- Encloses the underside of a rehabilitation machine's left armrest, with its beam and cables. It carries no arm load.
- Datum: the beam's axis above the patient's hip; x outboard, y rearward, z up.
- Beam: 50 mm square along y, from y = −132 out through the rear.
- Arm board above: underside at z = 25, x ±100, y −183 to 115. M4 screws come down through it at x ±72, y −70 and 90.
- Nose cover ahead: rear face at y = −142, underside at z = −15.
- Grip: its 22 mm tube runs forward out of the beam's front end, on the beam's axis, and is fitted before the shell.
- A hanger passes down through the floor at x −19 to 5, y ±27.
- Cables: one leaves downward at x = 79, y = 0 through a grommet for a 16 mm hole; others enter at the rear, up to 22 mm inboard of the beam.
- Room: the patient's belt at x = −117, the top of the hip drive at z = −112.
- Goes on from below, after beam and hanger.
- Wiped with disinfectant. 50 a year.

A closed, rounded tub with openings on four sides would need a costly mould, and 50 a year cannot pay for it. I print it in PA12 powder with 2.5 mm walls and paint it for wiping down.

It spans x ±110, which leaves 7 mm to the belt, and its floor at z = −103 stays 9 mm above the hip drive. The outboard edges are rounded by 17 mm, the lower inboard ones by 8.

Assembly from below shapes the openings. The notches for the beam, front and rear, are open at the top, so the shell rises past it; the rear one is 22 mm wider inboard for the cables. The floor slot leaves 1 mm round the hanger.

The top is a rim round a large window. Four 11 mm bosses under the rim take heat-set M4 inserts, so the board's screws can be undone repeatedly. Below the nose cover, the front slopes back to the floor. The step ahead of that slope has its own 2.5 mm floor, from z = −15 to −12.5. Without it, the underside is open on both sides of the beam from y = −139 to −121.5, a 17.5 mm gap that lets in fingers and disinfectant. This floor is cut out only for the beam, from y = −132.5 rearward, and passes 1.5 mm under the grip's tube.

CAD program (FreeCAD, mm):

```python
"""Arm shell left."""

import FreeCAD as App
import Part
from FreeCAD import Vector

WALL = 2.5  # printed covers
UP = Vector(0, 0, 1)
DOWN = Vector(0, 0, -1)
REAR = Vector(0, 1, 0)


def pairs(x, *ys):
    """Points at +x and -x, for each y."""
    return [(s * x, y) for y in ys for s in (1, -1)]


PORT = 16
BEAM = 50
BEAM_X = 284
BEAM_FRONT = -132
NOSE_REAR = -142
NOSE_LOW = -15
ARM_REAR = 115
SHELL_IN, SHELL_OUT, SHELL_LOW = -110, 110, -103
SHELL_PORT_Y = 0
SHELL_SCREWS = pairs(72, -70, 90)
JOINT_X = 223
TONGUE_W = 54
TONGUE_OUT = 42
DRUM_IN = 67
FIN_PORT_Z = 140


def block(x0, x1, y0, y1, z0, z1):
    corner = Vector(min(x0, x1), min(y0, y1), min(z0, z1))
    return Part.makeBox(abs(x1 - x0), abs(y1 - y0), abs(z1 - z0), corner)


def level(points, z):
    return [Vector(x, y, z) for x, y in points]


def boss(spots, way, d, length):
    return [Part.makeCylinder(d / 2, length, spot, way) for spot in spots]


def prism(points, way):
    """A polygon, extruded along way."""
    return Part.Face(Part.makePolygon(points + points[:1])).extrude(way)


def upright(shape):
    """The vertical edges of a block."""
    return [e for e in shape.Edges if e.BoundBox.ZLength > 1]


def slot(x, y, z0, z1, width, depth):
    """An upright slot from y towards the front; z0 and z1 are its arcs' centres."""
    r = width / 2
    a, b = Vector(x - r, y, z0), Vector(x + r, y, z0)
    c, d = Vector(x + r, y, z1), Vector(x - r, y, z1)
    edges = [
        Part.Arc(a, Vector(x, y, z0 - r), b).toShape(),
        Part.LineSegment(b, c).toShape(),
        Part.Arc(c, Vector(x, y, z1 + r), d).toShape(),
        Part.LineSegment(d, a).toShape(),
    ]
    return Part.Face(Part.Wire(edges)).extrude(Vector(0, -depth, 0))


def arm_shell_body(w):
    """The left arm shell, less a wall w."""
    front, rear, outer, inner = NOSE_REAR + 0.5 + w, ARM_REAR - 4 - w, SHELL_OUT - w, SHELL_IN + w
    plan = [(inner, rear), (outer, rear), (outer, front), (inner + 28, front), (inner, -50)]
    body = prism(level(plan, SHELL_LOW + w), Vector(0, 0, BEAM / 2 - SHELL_LOW - w - w))
    step = [(front - 1, NOSE_LOW + w), (front + 20, NOSE_LOW + w), (front + 56, SHELL_LOW), (front - 1, SHELL_LOW)]
    body = body.cut(prism([Vector(-150, y, z) for y, z in step], Vector(300, 0, 0))).removeSplitter()  # the step keeps a floor

    flank = max(body.Faces, key=lambda f: f.CenterOfMass.x)
    body = body.makeFillet(17 - w, [
        e for e in flank.Edges
        if e.CenterOfMass.z > BEAM / 2 - 5 or e.CenterOfMass.z < NOSE_LOW - 5 or e.CenterOfMass.y > 0
    ])

    underside = min(body.Faces, key=lambda f: f.CenterOfMass.z)
    inboard = [
        e for e in body.Edges
        if e.CenterOfMass.x < inner + 30 and e.CenterOfMass.z < NOSE_LOW - 5 and e.CenterOfMass.y < rear - 1
    ]
    body = body.makeFillet(8 - w, inboard + [e for e in underside.Edges if e.CenterOfMass.y < front + 60])

    seam = block(inner - 1, outer, front, rear + 1, SHELL_LOW - 1, -SHELL_LOW + 1)
    seam = seam.makeFillet(10 - w, [
        e for e in upright(seam)
        if e.CenterOfMass.x > outer - 1 and e.CenterOfMass.y < front + 1
    ])
    return body.common(seam).removeSplitter()  # the flank blends into the nose's seam


half = BEAM / 2
shell = arm_shell_body(0).cut(arm_shell_body(WALL))
opening = block(-62, 62, -128, ARM_REAR - 18, half - 2 * WALL, half)
shell = shell.cut(opening.makeFillet(8, upright(opening)))
shell = shell.fuse(boss(level(SHELL_SCREWS, half), DOWN, 11, 12)).removeSplitter()

cuts = boss(level(SHELL_SCREWS, half), DOWN, 5, 9)
cuts.append(block(-half - 22, half + 0.5, 60, ARM_REAR, -half - 0.5, half))
cuts.append(block(-half - 0.5, half + 0.5, BEAM_FRONT - 0.5, -110, -half - 0.5, half))
cuts.append(block(-half - 0.5, half + 0.5, NOSE_REAR, BEAM_FRONT, NOSE_LOW + WALL, half))  # for the grip's tube, down to the step's floor
cuts.append(block(JOINT_X + TONGUE_OUT - BEAM_X - 1, JOINT_X + DRUM_IN - BEAM_X, -TONGUE_W / 2 - 1, TONGUE_W / 2 + 1, SHELL_LOW, SHELL_LOW + 2 * WALL))
cuts += boss([Vector(JOINT_X + FIN_PORT_Z - BEAM_X, SHELL_PORT_Y, SHELL_LOW)], UP, PORT, 2 * WALL)
for x in (-48, 60):
    cuts.append(slot(x, -80, -88, -56, 3, 45))
cuts += boss([Vector(SHELL_OUT - 6, NOSE_REAR, -4)], REAR, 3, 2 * WALL)
for tool in cuts:
    shell = shell.cut(tool)

result = shell.removeSplitter()
Part.show(result)
```
